Between shoulder and elbow of a welding robot, axes 760 mm apart, we need the link that carries everything beyond the shoulder. Both reducers stand on its inner side. The shoulder's output has a 184 mm pilot and takes eighteen M10 screws, in three clusters at 52 to 82 mm radius. The elbow's output has a 140 mm pilot and ten M10 on 104 mm, and its face lies 47 mm further inward. Peak torques are 4,000 N m at the shoulder and 1,960 N m at the elbow. The link also carries 25 mm end-stop buffers, 158 mm from the shoulder axis and 114 mm from the elbow axis, which must stop those torques. A cable cover screws to its outer side on four M6, 96 × 140 mm apart, centred 378 mm from the shoulder. Each reducer is greased from the outer side, through an M10 × 1 port on its axis. With the arm upright, 6 mm gauge pins set both joints to zero; they enter its inner side 147 mm above the shoulder axis and 6 mm behind it, and 111 mm below the elbow axis and 28 mm behind it. Spatter and dust are constant; yearly need 2,000.

A closed box is the lightest shape for bending and twist together, and a cored sand casting gives one in a single piece. Ductile iron is stiff, tough enough for the stops and cheaper than aluminium of equal stiffness.

The walls are 7 mm. At 290 mm from the shoulder the section is 146 × 79 mm; with square corners it would see 36 MPa at 4,000 N m, so the rounded one has ample reserve.

Both hubs are left solid. The shoulder screws pass through counterbores into the reducer, and the elbow's thread into the arm, so it needs no counterbores there.

The stops are blocks cast on the inner face, each tied by an inner web to the outer wall and the hub. At the elbow, 1,960 / 0.114 = 17 kN acts about 31 mm above the root of a 30 mm square block: about 120 MPa, well within what ductile iron bears.

The core stands in two windows, about 58 mm wide, on the inner side near the neutral axis.

The model, in build123d:

```python
"""Lower arm, upright: z runs from the shoulder axis to the elbow's, and the outer side faces -y.
y = 0 is the robot's middle plane, 135 inward of the shoulder reducer's output face."""

import math
from functools import cache
from typing import NamedTuple
from build123d import *

SHOULDER_X, SHOULDER_Z = 150, 505
LOWER_ARM = 760
ELBOW_RISE = 200
FOREARM = 1082
RANGE = {"S": (-180, 180), "L": (-105, 155), "U": (-86, 160), "R": (-150, 150), "B": (-135, 90), "T": (-210, 210)}
X, Y, Z = Vector(1, 0, 0), Vector(0, 1, 0), Vector(0, 0, 1)
CUT = Mode.SUBTRACT
STOCK = 2.5
DRAFT = 1.2
LEAD_IN = 0.5
EDGE_BREAK = 0.4  # chamfer on the cut edges that a hand meets, where a piece is too large to tumble
SHEET = 3.04
PITCH = {3: 0.5, 4: 0.7, 5: 0.8, 6: 1, 8: 1.25, 10: 1.5, 12: 1.75, 16: 2}
CLEARANCE = {3: 3.4, 4: 4.5, 5: 5.5, 6: 6.6, 8: 9, 10: 11, 12: 13.5, 16: 18}
HEAD = {3: 5.5, 4: 7, 5: 8.5, 6: 10, 8: 13, 10: 16, 12: 18, 16: 24}  # ISO 4762


def level(z, x=0, y=0):
    """A plane that looks up; sketches on it are in x and y."""
    return Plane((x, y, z), X, Z)


def side(y, x=0, z=0):
    """A plane that looks to the robot's right; sketches on it are in x and z."""
    return Plane((x, y, z), X, -Y)


def across(x, y=0, z=0):
    """A plane that looks forward; sketches on it are in y and z."""
    return Plane((x, y, z), Y, X)


def flipped(plane):
    return Plane(plane.origin, plane.x_dir, -plane.z_dir)


def polar(radius, angle):
    return radius * math.cos(math.radians(angle)), radius * math.sin(math.radians(angle))


def spots(plane, *points):
    return [plane.from_local_coords(p) for p in points]


def ring(plane, diameter, count, start=0):
    return spots(plane, *(polar(diameter / 2, start + 360 * k / count) for k in range(count)))


def corners(plane, width, height):
    return spots(plane, *((i * width / 2, j * height / 2) for i in (-1, 1) for j in (-1, 1)))


class Bore(NamedTuple):
    """A round cut from at along way. kind: drill, tap, ream, spot (flat-bottomed), face (a milled face or relief), back (a screw's seat behind a flange) or seat (H7, with a lead-in)."""
    at: Vector
    way: Vector
    d: float
    depth: float
    kind: str = "drill"
    pitch: float = 0


class Flat(NamedTuple):
    """A milled face: what stands up to height above a round-cornered rectangle on the plane."""
    plane: Plane
    length: float
    width: float
    radius: float
    height: float = 5


class Bolts(NamedTuple):
    """Screws that go in along way at spots on a joint's face. grip: from that face back to the heads; sunk: depth of the counterbores."""
    size: int
    length: int
    spots: list
    way: Vector
    grip: float
    sunk: float = 0

    def clear(self):
        seats = [p - self.way * self.grip for p in self.spots]
        sunk = [Bore(p - self.way * self.sunk, self.way, HEAD[self.size] + 1, self.sunk, "spot") for p in seats if self.sunk]
        return sunk + [Bore(p, self.way, CLEARANCE[self.size], self.grip) for p in seats]

    def tapped(self, depth=None):
        depth = depth or math.ceil(self.length - self.grip + 2 * PITCH[self.size])
        return [Bore(p, self.way, self.size, depth, "tap", PITCH[self.size]) for p in self.spots]


def facing(plane, d, height=5):
    return Bore(plane.origin + plane.z_dir * height, -plane.z_dir, d, height, "face")


def seat(plane, d, depth, kind="seat"):
    return Bore(plane.origin, -plane.z_dir, d, depth, kind)


def machine(*cuts):
    """Takes holes, seats and flats out of the piece being built."""
    for kinds in (("flat", "face", "back"), ("seat",), ("spot",), ("drill",), ("tap", "ream")):
        tools = []
        for cut in (c for c in cuts if getattr(c, "kind", "flat") in kinds):
            if isinstance(cut, Flat):
                tools.append(Solid.extrude(cut.plane * rounded(cut.length, cut.width, cut.radius), cut.plane.z_dir * cut.height))
                continue
            r, profile = cut.d / 2, [(cut.d / 2, 0), (cut.d / 2, cut.depth)]
            if cut.kind == "seat":
                profile[:1] = [(r + LEAD_IN, 0), (r, LEAD_IN)]
            if cut.kind == "tap":  # the tap drill goes three pitches deeper
                core = round(cut.d - cut.pitch + 0.01, 1) / 2
                profile += [(core, cut.depth), (core, cut.depth + 3 * cut.pitch)]
            tools.append(turned([(0, 0), *profile, (0, profile[-1][1])], Plane(cut.at, z_dir=cut.way)))
        for batch in [[tool] for tool in tools] if "flat" in kinds else filter(None, [tools]):
            add(batch, mode=CUT)


def joined(arcs):
    """The face inside corners and arcs, each given by its points, with straight lines between them."""
    edges = []
    for arc, following in zip(arcs, arcs[1:] + arcs[:1]):
        if len(arc) == 3:
            edges.append(Edge.make_three_point_arc(*arc))
        if (following[0] - arc[-1]).length > 1e-6:
            edges.append(Edge.make_line(arc[-1], following[0]))
    face = Face(Wire(edges))
    return face if face.normal_at().Z > 0 else -face


def outline(*points):
    """A sketch through corners (x, y) or (x, y, radius)."""
    arcs = []
    for before, point, after in zip(points[-1:] + points[:-1], points, points[1:] + points[:1]):
        p, radius = Vector(*point[:2]), sum(point[2:])
        a, b = (Vector(*before[:2]) - p).normalized(), (Vector(*after[:2]) - p).normalized()
        half = math.radians(a.get_angle(b)) / 2
        arcs.append([p + a * radius / math.tan(half), p + (a + b).normalized() * radius * (1 / math.sin(half) - 1), p + b * radius / math.tan(half)] if radius else [p])
    return joined(arcs)


def rounded(length, width, radius=0, x=0, y=0):
    return outline(*((x + i * length / 2, y + j * width / 2, radius) for i, j in ((-1, -1), (1, -1), (1, 1), (-1, 1))))


def turned(profile, plane=Plane.XY):
    """A profile of (radius, height) or (radius, height, fillet), revolved about the plane's normal."""
    return plane * Solid.revolve(Plane.XZ * outline(*profile), 360, Axis.Z)


def boss(plane, d, height, edge=0, draft=DRAFT):
    """A round boss that stands on the plane."""
    return turned([(0, 0), (d / 2, 0), (d / 2 - height * math.tan(math.radians(draft)), height, edge), (0, height)], plane)


def rod(plane, d, height, edge=0):
    return boss(plane, d, height, edge, 0)


def pad(plane, sketch, height, edge=0, draft=DRAFT):
    """A sketch drawn up from the plane with draft, its far edge rounded."""
    with BuildPart() as part:
        extrude(sketch, height, taper=draft)
        if edge:
            fillet(part.faces().sort_by(Axis.Z)[-1].edges(), edge)
    return plane * part.part.solid()


def block(plane, sketch, height, edge=0):
    return pad(plane, sketch, height, edge, 0)


def flowing(rows, plane, parting=0, wall=0, step=25):
    """A smooth body along the plane's x through rows (x, y0, y1, z0, z1, corner radius at z0, at z1), with draft from z = parting; with wall, the room inside."""
    rates = [[(v - u) / (b[0] - a[0]) for u, v in zip(a, b)] for a, b in zip(rows, rows[1:])]
    slopes = [rates[0], *([2 * p * q / (p + q) if p * q > 0 else 0 for p, q in zip(a, b)] for a, b in zip(rates, rates[1:])), rates[-1]]
    count, wires = round((rows[-1][0] - rows[0][0]) / step), []
    for i in range(count + 1):
        x = rows[0][0] + (rows[-1][0] - rows[0][0]) * i / count
        k = max(n for n in range(len(rows) - 1) if rows[n][0] <= x)
        h = rows[k + 1][0] - rows[k][0]
        t = (x - rows[k][0]) / h
        _, y0, y1, z0, z1, r0, r1 = ((1 + 2 * t) * (1 - t) ** 2 * a + t * (1 - t) ** 2 * h * p + t * t * (3 - 2 * t) * b + t * t * (t - 1) * h * q for a, b, p, q in zip(rows[k], rows[k + 1], slopes[k], slopes[k + 1]))
        y0, y1, z0, z1, r0, r1 = y0 + wall, y1 - wall, z0 + wall, z1 - wall, max(r0 - wall, 4), max(r1 - wall, 4)
        low, high = (abs(z - parting) * math.tan(math.radians(1.5 * DRAFT)) for z in (z0, z1))
        section = outline((y0, parting), (y0 + low, z0, r0), (y1 - low, z0, r0), (y1, parting), (y1 - high, z1, r1), (y0 + high, z1, r1))
        wires.append(plane * (across(x) * section.outer_wire()))
    return Solid.make_loft(wires)


class Cycloid(NamedTuple):
    """Heights count from the output face."""
    output: float
    body: float
    flange: float
    flange_from: float
    flange_to: float
    length: float


L_CYCLOID = Cycloid(184, 202, 238, 30, 55, 104)
U_CYCLOID = Cycloid(140, 160, 189, 31, 51, 74)
PILOT_PLAY = 0.02
T_MODULE = 1
T_PINION = 12
T_WHEEL = 84
SWITCH_PAD = 148
S_TUBE_TOP = 222
RIM_UNDER = 157
L_CASE_Y = -80
L_MOTOR_Y = -8
L_OUTPUT_Y = L_CASE_Y - L_CYCLOID.flange_to
TAB_Y = -56
ARM_PLANE, ARM_PARTING, ARM_WALL = Plane((0, 0, 0), Z, Y), -135, 7
ARM_ROWS = [(0, -123, 123, -180, -115, 10, 4), (60, -109, 112, -180, -115, 12, 5), (130, -88, 96, -182, -113, 18, 10), (210, -76, 80, -186, -111, 26, 15), (290, -72, 74, -189, -110, 28, 16),
            (470, -72, 73, -186, -108, 28, 16), (580, -70, 68, -172, -99, 24, 18), (680, -70, 68, -157, -88, 16, 16), (LOWER_ARM, -76, 76, -153, -82, 12, 6)]
ARM_HUB_FACE, ARM_TOP_FACE, ARM_PAD, ARM_PAD_Z = -118, -85, -193, 378
ARM_WINDOWS, ARM_WINDOW = (320, 480), 58  # core windows on the inner side
CLUSTER = [(76, -26), (68, -11), (68, 11), (76, 26), (52, 0), (82, 0)]  # radius and angle of six screws
L_OUTPUT_BOLTS = Bolts(10, 55, spots(side(L_OUTPUT_Y), *(polar(r, a + turn) for turn in (34, 154, 274) for r, a in CLUSTER)), Y, 36, 10)
U_OUTPUT_Y = -88
U_OUTPUT_BOLTS = Bolts(10, 80, ring(side(U_OUTPUT_Y, 0, LOWER_ARM), 104, 10), -Y, 63, 11)
GUARD_LENGTH = 176
GUARD_BOLTS = Bolts(6, 12, corners(side(ARM_PAD, 0, ARM_PAD_Z), 96, 140), Y, SHEET)
NECK = [(0, 0, 106), (238, 146, 24), (238, 200, 24), (124, 200, 24), (62, 146, -36), (-84, 92, 18)]
NECK_NEAR = 42
BARREL_R = 77
BARREL_FRONT = 272
ROLL_FLANGE_FRONT = 308
FORK_FACE = 90
FORK_GAP = 71
TRUNNION_Y = 68
HEAD_FRONT = 89
T_SET_IN = 0.06
T_OFFSET = T_MODULE * (T_PINION + T_WHEEL) / 2 - T_SET_IN
L_PORT_R, BEVEL_PORT_X = 98, -18  # place grease ports on other links
GREASE = {"turret": [(Vector(-62, 46, S_TUBE_TOP), -Z, 17), (Vector(76, 16, S_TUBE_TOP), -Z, 17), (Vector(SHOULDER_X + L_PORT_R, L_MOTOR_Y, SHOULDER_Z), -Y, 26), (Vector(SHOULDER_X - L_PORT_R, L_MOTOR_Y, SHOULDER_Z), -Y, 26)],
          "lower arm": [(Vector(0, ARM_ROWS[0][3] - 1, 0), Y, 47), (Vector(0, ARM_ROWS[-1][3], LOWER_ARM), Y, 66)],
          "elbow": [(p, (Y * p.Y - p).normalized(), 40) for p in spots(side(-16), polar(NECK[0][2], 195))],
          "wrist": [(Vector(70, -64, 0), Y, 21), (Vector(70, TRUNNION_Y + 1, -24), -Y, 34), (Vector(BEVEL_PORT_X, T_OFFSET, 31), -Z, 16), (Vector(BEVEL_PORT_X, T_OFFSET, -35.5), Z, 22)]}
OVERRUN = 1
BUFFER_D, BUFFER_HEIGHT, BUFFER_STUD, LUG_LENGTH, WEB_LENGTH = 25, 10, 8, 36, 60


class Stop(NamedTuple):
    """A striker on the lower arm's inner face, with a buffer on each flank, and the two lugs that it meets on the next link."""
    limits: tuple
    axis: float  # along the lower arm
    angle: float
    radius: float
    size: float
    root: float  # y of the striker's root, of its buffers and of the lugs' roots
    y: float
    lug_root: float

    def place(self):
        return Pos(0, 0, self.axis) * Rot(0, self.angle, 0) * Pos(0, 0, self.radius)

    def flank(self, size, root):
        return size / 2 - abs(self.y - root) * math.tan(math.radians(DRAFT))

    def striker(self):
        return self.place() * pad(flipped(side(self.root)), rounded(self.size, self.size, 3), self.y - self.root + BUFFER_D / 2 + 1, 1)

    def web(self):
        """Ties the striker to the arm's outer wall and to the solid hub, which feeds it as the casting freezes."""
        return self.place() * block(side(self.root + 14), rounded(0.8 * self.size, WEB_LENGTH, 6, 0, 0.4 * self.size - WEB_LENGTH / 2), 90)

    def tip(self):
        return self.place().position + Y * (self.y + BUFFER_D / 2 + 1)

    def holes(self):
        flanks = [Plane(self.place() * Plane((s * self.flank(self.size, self.root), self.y, 0), Z, (*polar(1, 90 - s * (90 - DRAFT)), 0)).location) for s in (-1, 1)]
        return [Bore(flank.origin, -flank.z_dir, 6, BUFFER_STUD + 1, "tap", PITCH[6]) for flank in flanks]

    def lugs(self):
        x = self.flank(self.size, self.root) + BUFFER_HEIGHT + self.flank(LUG_LENGTH, self.lug_root)
        return [Rot(0, self.angle + limit + s * OVERRUN, 0) * pad(side(self.lug_root, s * x, self.radius), rounded(LUG_LENGTH, self.size, 4), self.lug_root - self.y + BUFFER_D / 2 + 1, 1) for s, limit in zip((-1, 1), self.limits)]


STOPS = {"L": Stop(RANGE["L"], 0, 2, 158, 40, -116, -93, -66), "U": Stop(RANGE["U"], LOWER_ARM, 194, 114, 30, -96, -60, 0)}
S_ZERO, L_ZERO, U_ZERO, B_ZERO = Vector(-208, -66, 0), Vector(-6, 0, 147), Vector(-28, 0, -111), Vector(44, 0, -26)
ZERO_HOLES = {name: [Bore(at, way, d, depth, "ream") for at, way, d, depth in holes] for name, holes in {
    "Base": [(S_ZERO + Z * SWITCH_PAD, -Z, 6, 8)],
    "Turret": [(S_ZERO + Z * RIM_UNDER, Z, 6, 26), (L_ZERO + Vector(SHOULDER_X, TAB_Y - 16, SHOULDER_Z), Y, 6, 32)],
    "Lower arm": [(L_ZERO + Y * -79, -Y, 6, 8), (U_ZERO + Vector(0, -46, LOWER_ARM), -Y, 6, 8)],
    "Elbow housing": [(U_ZERO - Y * NECK_NEAR, Y, 6, NECK_NEAR), (Vector(BARREL_FRONT - 9, 0, ELBOW_RISE + BARREL_R), -Z, 4, 7)],
    "Roll flange": [(Vector(ROLL_FLANGE_FRONT - 7, 0, BARREL_R - 1), -Z, 4, 6)],
    "Fork": [(B_ZERO + Vector(FOREARM, FORK_FACE, 0), -Y, 4, FORK_FACE - FORK_GAP)],
    "Wrist body": [(B_ZERO + Y * (TRUNNION_Y + 1), -Y, 4, 6), (Vector(HEAD_FRONT, 24, -63), -X, 4, 6)]}.items()}


def grease_ports(link):
    d = 6 if link == "wrist" else 10
    return [cut for at, way, depth in GREASE[link] for cut in (Bore(at, way, d, 10, "tap", 1), Bore(at, way, d - 2, depth))]


def arm_end(row, way):
    """Half a hub: the end section, swung round the axis."""
    along, _, r, outer, inner, outer_edge, inner_edge = row
    lean = lambda y: r - abs(y - ARM_PARTING) * math.tan(math.radians(1.5 * DRAFT))
    section = level(along) * outline((0, outer), (lean(outer), outer, outer_edge), (r, ARM_PARTING), (lean(inner), inner, inner_edge), (0, inner))
    return Solid.revolve(section, 180, Axis((0, 0, along), Y * -way))


@cache
def lower_arm_skin():
    with BuildPart() as skin:
        add(flowing(ARM_ROWS, ARM_PLANE, ARM_PARTING, step=38))
        add([arm_end(ARM_ROWS[0], -1), arm_end(ARM_ROWS[-1], 1)])
        add(pad(side(-160, 0, ARM_PAD_Z), rounded(128, GUARD_LENGTH + 12, 10), -160 - ARM_PAD + STOCK, 2, 4))  # seat of the harness cover
        add([stop.striker() for stop in STOPS.values()])
    return skin.part


def arm_windows():
    return [boss(flipped(side(-140, 0, z)), ARM_WINDOW + 2, 70, 0, 2) for z in ARM_WINDOWS]


@cache
def lower_arm_room():
    with BuildPart() as room:
        add(flowing(ARM_ROWS[2:8], ARM_PLANE, ARM_PARTING, ARM_WALL, 38))
        add(arm_windows())
        add([rod(flipped(side(-190, p.X, p.Z)), 20, 18, 4) for p in GUARD_BOLTS.spots], mode=CUT)
        add([stop.web() for stop in STOPS.values()], mode=CUT)
    return room.part


ARM_DRAINS = [Bore(Vector(at), Y, 8, 76) for at in ((40, -184, 142), (-36, -184, 142), (10, -161, 660))]
ARM_HOLES = [Bore(Vector(x, y, z), -Y, 8, 11, "tap", PITCH[8]) for x in (-48, 48) for y, z in ((-110, 275), (-104, 525))]  # for the user's fittings
SCREW_MOUTHS, SCREW_MOUTH_D = [side(ARM_ROWS[0][3], p.X, p.Z) for p in L_OUTPUT_BOLTS.spots], L_OUTPUT_BOLTS.clear()[0].d
ARM_CUTS = [
    facing(flipped(side(ARM_HUB_FACE)), 256, 6), seat(flipped(side(ARM_HUB_FACE)), L_CYCLOID.body + 4, 13, "face"), seat(flipped(side(ARM_HUB_FACE - 13)), L_CYCLOID.output + PILOT_PLAY, ARM_HUB_FACE - 13 - L_OUTPUT_Y),
    facing(flipped(side(ARM_TOP_FACE, 0, LOWER_ARM)), 170, 4), seat(flipped(side(ARM_TOP_FACE, 0, LOWER_ARM)), U_CYCLOID.output + PILOT_PLAY, ARM_TOP_FACE - U_OUTPUT_Y),
    Flat(side(ARM_PAD, 0, ARM_PAD_Z), 160, 230, 31.5, 4.5),
    *L_OUTPUT_BOLTS.clear(), *U_OUTPUT_BOLTS.tapped(), *GUARD_BOLTS.tapped(), *ARM_DRAINS, *grease_ports("lower arm"),
    *ARM_HOLES, *STOPS["L"].holes(), *STOPS["U"].holes(), *ZERO_HOLES["Lower arm"],
]

with BuildPart() as arm:
    add(lower_arm_skin())
    add(lower_arm_room(), mode=CUT)
    add([boss(mouth.offset(-EDGE_BREAK - 1), SCREW_MOUTH_D - 2, 2.3, 0, -45) for mouth in SCREW_MOUTHS], mode=CUT)  # breaks the counterbores' edges
    machine(*ARM_CUTS)

result = arm.part
```
